Every joint of a small walking robot needs a coupling that carries a micro servo's torque into a flat plastic sheet. The coupling lies on the side of the sheet away from the servo. That face of the sheet is the datum.

- Sheet: 3 mm thick, with a 7.3 mm hole on the axis and 2.2 mm holes 6.75 mm either side.
- Servo shaft: 20 teeth, 4.8 mm over the tips and 4.4 mm at the root. It ends 2.4 mm below the datum; the servo's gear tower ends 5.7 mm below it.
- The shaft has a plain 1.6 mm hole for a 2 × 6 tapping screw, head 3.8 × 1.7 mm.
- M2 × 6 screws come from the servo's side. Their nuts, 4 mm across flats and 1.6 mm thick, must not need a spanner.
- Peak torque 0.18 N m, reversing, without play.
- 18,000 a year, fitted by pupils.

Fine teeth, a low price and 18,000 a year call for injection moulding. Acetal suits the teeth, as it is tough and slides on easily.

The shaft ends inside the sheet's hole, so a 7 mm hub reaches 5.4 mm down to it and stops 0.3 mm short of the gear tower. Its toothed socket fits without play, and a funnel 5.8 mm wide at the mouth finds the shaft. A web 1.2 mm thick remains above the socket. The centre screw pulls on it from the bottom of a counterbore, with its head well below the surface.

The arm is 3 mm thick and 20.3 mm long. Hexagon pockets, 4.1 mm across flats and 1.8 mm deep, keep the nuts from turning. The 1.2 mm floor under them lets an M2 × 6 screw pass the sheet and fill the nut. At peak torque each screw takes 0.18 N m / 13.5 mm = 13 N. Outer faces have 1° of draft.

CAD program (build123d, mm):

```python
"""Horn."""

from build123d import *

M2_HOLE = 2.2
DRAFT = 1
EDGE_R = 0.4
SPLINE_D, SPLINE_ROOT, SPLINE_TEETH, SPLINE_TOP = 4.8, 4.4, 20, 29.7
HORN_T, HORN_PITCH, HORN_END_D, HORN_MID_D = 3, 13.5, 6.8, 7.6
HORN_Z = 32.1  # from the servo's base
HUB_D = 7
HUB_L = 5.4
HUB_CHAMFER = 0.2
HORN_MOUTH = 5.8  # a funnel that finds the SG90's spline, on which the socket is a push fit without play
HORN_SEAT, HORN_BORE = -1.2, 4.6  # counterbore for the centre screw
NUT_POCKET, NUT_SINK = 4.1, 1.8  # keeps the nut from turning
UP = (Align.CENTER, Align.CENTER, Align.MIN)


def polar(length, angle):
    return Vector(length, 0).rotate(Axis.Z, angle)


def spline_outline():
    with BuildSketch() as spline:
        Polygon(*[polar((SPLINE_ROOT if k % 2 else SPLINE_D) / 2, k * 180 / SPLINE_TEETH) for k in range(2 * SPLINE_TEETH)], align=None)
    return spline.sketch


spline, socket_top = spline_outline(), SPLINE_TOP - HORN_Z
tip, middle, end = HORN_PITCH / 2, HORN_MID_D / 2, HORN_END_D / 2
with BuildPart() as horn:
    with BuildSketch():
        flank = end + (tip ** 2 + (middle - end) ** 2) / (2 * (middle - end))  # the arc that touches both round ends
        touch = Vector(tip, 0) + Vector(tip, flank - middle).normalized() * end
        with BuildLine():
            for s in (-1, 1):
                ThreePointArc((-touch.X, s * touch.Y), (0, s * middle), (touch.X, s * touch.Y))
                ThreePointArc((s * touch.X, touch.Y), (s * (tip + end), 0), (s * touch.X, -touch.Y))
        make_face()
    extrude(amount=HORN_T, taper=DRAFT)
    fillet(horn.faces().sort_by(Axis.Z)[-1].edges(), EDGE_R)
    with BuildSketch():
        Circle(HUB_D / 2)
    extrude(amount=-HUB_L, taper=DRAFT)
    chamfer(horn.faces().sort_by(Axis.Z)[0].edges(), HUB_CHAMFER)
    extrude(Pos(0, 0, socket_top) * spline, amount=-HUB_L, mode=Mode.SUBTRACT)
    with Locations((0, 0, -HUB_L)):  # lead-in for the spline
        Cone(HORN_MOUTH / 2, HORN_MOUTH / 2 - 1, 0.9, align=UP, mode=Mode.SUBTRACT)
    with BuildSketch(Plane.XY.offset(HORN_T)):
        Circle(HORN_BORE / 2)
    extrude(amount=HORN_SEAT - HORN_T, taper=DRAFT, mode=Mode.SUBTRACT)
    with BuildSketch(Plane.XY.offset(HORN_T)):
        with GridLocations(HORN_PITCH, 0, 2, 1):
            RegularPolygon(NUT_POCKET / 2, 6, major_radius=False)
    extrude(amount=-NUT_SINK, mode=Mode.SUBTRACT)
    with GridLocations(HORN_PITCH / 2, 0, 3, 1):
        Hole(M2_HOLE / 2)

result = horn.part
```
